In a drone's nose a 2 mm aluminium deck, about 400 mm wide, sticks out ahead of the frame's front beam with roughly 2.7 kg of computer, radar, sheet and half the top cover centred 120 mm in front of it, and the blades shake it at 67 Hz. Two stiffeners on top must lift its lowest frequency above that. Measured forward from the beam's middle line, each can use M4 threads in the beam at -11 and 11 mm and M4 nuts in the deck at 72, 137 and 199 mm, all in one row; the computer's edge is 12.5 mm to one side of that row, and the foot of a post for the top cover, 130 mm ahead, is 12.0 mm to the other. The yearly need is 400.

The bare deck has only about 270 mm⁴ of bending stiffness across its width, which would put it near 17 Hz. Two angles of 20 x 20 x 2 mm add 2 x 2,880 mm⁴. Then 3EI/L³ with L = 120 mm is about 700 N/mm, and 2.7 kg on that swings at roughly 81 Hz. It is an estimate, to be checked by tapping the finished nose.

An angle does this with one flat leg to screw down and one upright leg for depth. The holes lie in the middle of the flat leg, 10 mm from its corner, which leaves room for screw heads beside the upright leg. Both ribs are the same piece, so one turns its corner to the computer and the other to its cover post. Holes 12 mm from the corner would give the heads more room, but leave only 0.02 mm of gap at that post, where the rib would rub; 11.5 mm would leave 0.5 mm, which the play in the screw holes could use up. From the middle, either rib clears the post by 2 mm and the computer by 2.5 mm.

The rib is 229 mm long, from 20 mm behind the beam's middle to 209 mm ahead. Two screws go through the deck into the beam, so the rib's root is held by the frame and not by sheet. Five 4.5 mm holes in sawn 6061 angle, anodised, need only a drill jig.

The model, in build123d:

```python
"""Deck rib. Two of them carry computer and radar from the front beam, and keep the deck's first mode above the blades' 67 Hz.

The part's x runs rearward from the rib's middle, which lies 94.5 mm ahead of the beam's middle line; z is up from the deck.
The lengthwise places below are the aircraft's y: the nose points to -y, and the beam's middle line is at -353.
"""

from collections import namedtuple
from math import radians, sin, tan
from build123d import *

Bore = namedtuple("Bore", "at along d depth kind sink", defaults=("through", 0))
PITCH = {3: 0.5, 4: 0.7, 5: 0.8, 6: 1, 8: 1.25, 10: 1.5, 12: 1.75, 36: 2}
Z = Vector(0, 0, 1)
BOTH = (1, -1)
CUT = Mode.SUBTRACT
front_y = -343
cross_out = 10
angle_w, angle_t, angle_hole = 20, 2, 10  # holes in mid-leg, so that the rib clears computer and cover post whichever way it is turned
rib_x = 72.5
rib_ends = (-562, -333)
rib_screw_ys = (-425, -490, -552)
deck_screws = [(x * rib_x, dy) for x in BOTH for dy in (-11, 11)]  # from the front beam's middle


def rounded_wire(corners, radii, closed=True):
    """A chain of lines through corners, with a tangent arc at each corner that has a radius."""
    ends = []
    for k, (corner, r) in enumerate(zip(corners, radii)):
        if not r:
            ends.append((corner,))
            continue
        back, on = (corners[k - 1] - corner).normalized(), (corners[(k + 1) % len(corners)] - corner).normalized()
        half = radians(back.get_angle(on)) / 2
        ends.append((corner + back * (r / tan(half)), corner + (back + on).normalized() * (r / sin(half) - r), corner + on * (r / tan(half))))
    edges = []
    for k, end in enumerate(ends):
        if len(end) == 3:
            edges.append(Edge.make_three_point_arc(*end))
        following = ends[(k + 1) % len(ends)][0]
        if (closed or k < len(ends) - 1) and (following - end[-1]).length > 1e-6:
            edges.append(Edge.make_line(end[-1], following))
    return Wire(edges)


def sketch(plane, corners):
    """A face on plane through corners (u, v) or (u, v, radius)."""
    if sum(a[0] * b[1] - b[0] * a[1] for a, b in zip(corners, corners[1:] + corners[:1])) < 0:
        corners = corners[::-1]
    return Face(rounded_wire([plane.from_local_coords((c[0], c[1], 0)) for c in corners], [c[2] if len(c) > 2 else 0 for c in corners]))


def at_x(x):
    """Sketch plane (y, z) that pads toward +x."""
    return Plane.YZ.offset(x)


def pad(plane, corners, depth, mode=Mode.ADD):
    extrude(sketch(plane, corners), depth, dir=plane.z_dir, mode=mode)


def drill(holes):
    """Cuts machined holes; a blind thread has its tap drill's run-out and point below it."""
    tools = []
    for hole in holes:
        r, way = hole.d / 2, Vector(hole.along)
        profile = [(0, 0), *([(hole.sink / 2, 0), (r, hole.sink / 2 - r)] if hole.sink else [(r, 0)]), (r, hole.depth)]
        if hole.kind == "tap":
            core, floor = round(hole.d - PITCH[hole.d], 1) / 2, hole.depth + 3 * PITCH[hole.d]
            profile += [(core, hole.depth), (core, floor), (0, floor + core * 0.6)]
        else:
            profile.append((0, hole.depth + r * 0.6 * (hole.kind == "blind")))
        across = Plane(hole.at, z_dir=way).x_dir
        tools.append(Solid.revolve(sketch(Plane(hole.at, across, across.cross(way)), profile), 360, Axis(hole.at, way)))
    if tools:
        add(tools, mode=CUT)


front_beam_y = front_y - cross_out
rib_l, rib_middle = rib_ends[1] - rib_ends[0], sum(rib_ends) / 2
rib_holes = [Bore((y - rib_middle, angle_hole, 0), Z, 4.5, angle_t) for y in (*rib_screw_ys, *[front_beam_y + dy for _, dy in deck_screws[:2]])]
length = rib_l
holes = rib_holes

with BuildPart() as bar:
    pad(at_x(-length / 2), [(0, 0), (angle_w, 0), (angle_w, angle_t), (angle_t, angle_t), (angle_t, angle_w), (0, angle_w)], length)
    drill(holes)

result = bar.part
```
